Inside the foam wing of a 2.5 kg drone, a cross rod ties the left and right wing spars together. This joint connects the left spar to that rod. Take the datum on the spar's axis.

- The spar is an 8 mm tube and must not be cut. It runs through the datum, level, outward and aft at 39° to the spanwise direction.
- The cross rod is also an 8 mm tube. It lies spanwise, with its axis 10 mm above the datum, and comes from inboard; its end is 2 mm inboard of the datum.
- Both tubes are glued in. The joint is slid along the spar from its end.
- In a 4 g pull-up it passes up to 3.2 N m of wing bending from the spar to the cross rod.
- 400 a year, and as many mirrored.

Two tubes that cross at 39° and at different heights make a shape with no simple parting line, and it is needed in both hands. I print it in PA12.

The spar gets an open sleeve 42 mm long, so that it passes through whole. The cross rod gets a blind socket 20 mm deep. Both are 11.5 mm outside with an 8.2 mm bore, which leaves 0.1 mm all round for glue, and each mouth is flared to lead the tube in.

At a 10 mm offset the two sleeves run into each other by 1.5 mm, and a 9.5 mm post fills the corners between them. The socket's solid end reaches 8 mm past the rod, so that it lies across the spar's sleeve instead of ending on top of it.

If the joint carries the whole 3.2 N m, the socket's ring section of 111 mm³ sees 29 MPa, and the post alone, at 84 mm³, 38 MPa. Both are within PA12's strength, before counting the foam around it.

The part in build123d (millimetres):

```python
"""Left spar joint. The wing spar runs through it uncut."""

from build123d import *

TIP_X = 495


def outline(corners, plane=Plane.XY, grow=0):
    """A polygon on a plane; a third number rounds that corner."""
    area = sum(a[0] * b[1] - b[0] * a[1] for a, b in zip(corners, (*corners[1:], corners[0])))
    with BuildSketch() as sketch:
        Polygon(*(c[:2] for c in corners[:: 1 if area > 0 else -1]), align=None)
        for x, y, radius in (c for c in corners if len(c) == 3):
            fillet(sketch.vertices().sort_by_distance((x, y, 0))[0], radius)
        if grow:
            offset(amount=grow, kind=Kind.INTERSECTION)
    return plane * sketch.face()


def post(d, start, way, length):
    return Solid.make_cylinder(d / 2, length, Plane(start, z_dir=way))


def turned(profile):
    """The half section (radius, z) of a round piece, ready to revolve about z."""
    return outline(profile, Plane.XZ)


def handed(shape, side):
    return shape if side > 0 else shape.mirror(Plane.YZ)


def facing(point, way, x_dir=None):
    """The place whose z points along way."""
    return Plane(point, x_dir=x_dir, z_dir=way).location


UP = Vector(0, 0, 1)
OUT = Vector(1, 0, 0)
PLAY = 0.2
ROD_D = 8
SOCKET_D = 11.5
SOCKET_DEPTH = 20
ROD_GAP = 9
FRAME_Z, CROSS_Y, CROSS_Z = 27, 280, 37
NOSE_NODE, SHOULDER, TIP_NODE, TAIL_END = (Vector(x, y, FRAME_Z) for x, y in ((62, 46), (98, 210), (TIP_X, 535), (9, 536)))
SIDE_WAY, SPAR_WAY, REAR_WAY = ((b - a).normalized() for a, b in ((NOSE_NODE, SHOULDER), (SHOULDER, TIP_NODE), (SHOULDER, TAIL_END)))
SPAR_NODE = SHOULDER + SPAR_WAY * ((CROSS_Y - SHOULDER.Y) / SPAR_WAY.Y)
CROSS_END = Vector(SPAR_NODE.X - 2, CROSS_Y, CROSS_Z)
CROSS_HEEL = 8


def socket_bore(way, start=ROD_GAP, at=(0, 0, 0), depth=SOCKET_DEPTH):
    """A rod's seat, with its lead-in."""
    r, mouth = (ROD_D + PLAY) / 2, start + depth
    with BuildPart() as bore:
        revolve(turned(((0, start), (r, start), (r, mouth - 0.5), (r + 0.6, mouth + 0.1), (0, mouth + 0.1))), Axis.Z)
    return bore.part.moved(facing(at, way))


side = 1

cross = CROSS_END - SPAR_NODE
with BuildPart() as joint:
    add(post(SOCKET_D, -SPAR_WAY * (SOCKET_DEPTH + 1), SPAR_WAY, 2 * (SOCKET_DEPTH + 1)))
    add(post(SOCKET_D, cross + OUT * CROSS_HEEL, -OUT, SOCKET_DEPTH + CROSS_HEEL))
    add(post(SOCKET_D - 2, (0, 0, 0), UP, cross.Z))
    add([socket_bore(SPAR_WAY, 1), socket_bore(-SPAR_WAY, 1), post(ROD_D + PLAY, -SPAR_WAY * 2, SPAR_WAY, 4), socket_bore(-OUT, 0, cross)], mode=Mode.SUBTRACT)

result = handed(joint.part, side)
```
